At the bottom of a drone's chemical tank a round plate, 85.4 mm across and 11 mm high, closes the drain, and a part turned by hand must press it up against the shoulder of the tank's neck without turning it. The neck has an outside thread M90 × 3 that starts at that shoulder and runs 14 mm up, and a hose outlet and a sensor's brackets hang from the plate within 39.5 mm of its axis and must stay clear. Crews open it to clean a strainer, it is wet with crop chemicals, and 1,000 a year are needed.

A union nut does this: an open ring with a thread above and an inward lip below. PP bears the chemicals and slides on the plate.

The lip is 3 mm thick and leaves an 80 mm opening, so the outlet clears it by 0.5 mm and the plate rests on about 2.7 mm nearly all round. The core above the lip is 85.85 to 86.25 mm wide, enough for the plate to drop in.

The nut is 23 mm high. With the plate seated, the neck's thread starts 14 mm above the nut's underside, which leaves 9 mm, or three turns, in mesh. That suits a joint loaded only by some 20 cm of liquid and a light sensor.

The body is moulded and the M90 × 3 thread cut on a lathe, which must first bore the core to 87 mm from 1 mm above the lip: as moulded it is narrower than the 86.3 mm root of the neck's thread, and the nut would jam. An unscrewing core wouldn't pay at 1,000 a year. At 98 mm outside, 3.7 to 4 mm of wall remains behind the thread. The outside is smooth, so grip with wet gloves must be tried.

The part in CadQuery (millimetres):

```python
"""Sump cap. Union nut M90 x 3: it draws the sump plate against the neck's shoulder, and turns while outlet and radar stand still."""

import math
import cadquery as cq

DRAFT = 1
SUMP_D = 90
CAP_PITCH = 3
CAP_WALL = 3
SUMP_CAP_D = 98
SUMP_CAP_H = 23
SUMP_CAP_BORE = 80


def turned(points):
    """An outline of (radius, z) revolved about z."""
    return cq.Workplane("XZ").polyline(points).close().revolve(360, (0, 0), (0, 1))


def cored(d):
    """The moulded bore that a thread of this diameter is cut in."""
    return d - 1.25 * CAP_PITCH


SUMP_THREAD_END = CAP_WALL + 1
threaded = True

slope = math.tan(math.radians(DRAFT))

cap = turned([
    (0, 0),
    (SUMP_CAP_D / 2 - SUMP_CAP_H * slope, 0),
    (SUMP_CAP_D / 2, SUMP_CAP_H),
    (0, SUMP_CAP_H),
])
cap = cap.faces("<Z").edges().fillet(2)
cap = cap.cut(turned([
    (0, CAP_WALL),
    (cored(SUMP_D) / 2 - 0.2, CAP_WALL),
    (cored(SUMP_D) / 2, SUMP_CAP_H),
    (0, SUMP_CAP_H),
]))
cap = cap.cut(turned([
    (0, 0),
    (SUMP_CAP_BORE / 2, 0),
    (SUMP_CAP_BORE / 2 + CAP_WALL * slope, CAP_WALL),
    (0, CAP_WALL),
]))
if threaded:
    cap = cap.cut(
        cq.Workplane("XY", origin=(0, 0, SUMP_THREAD_END)).circle(SUMP_D / 2).extrude(SUMP_CAP_H)
    )

result = cap
```
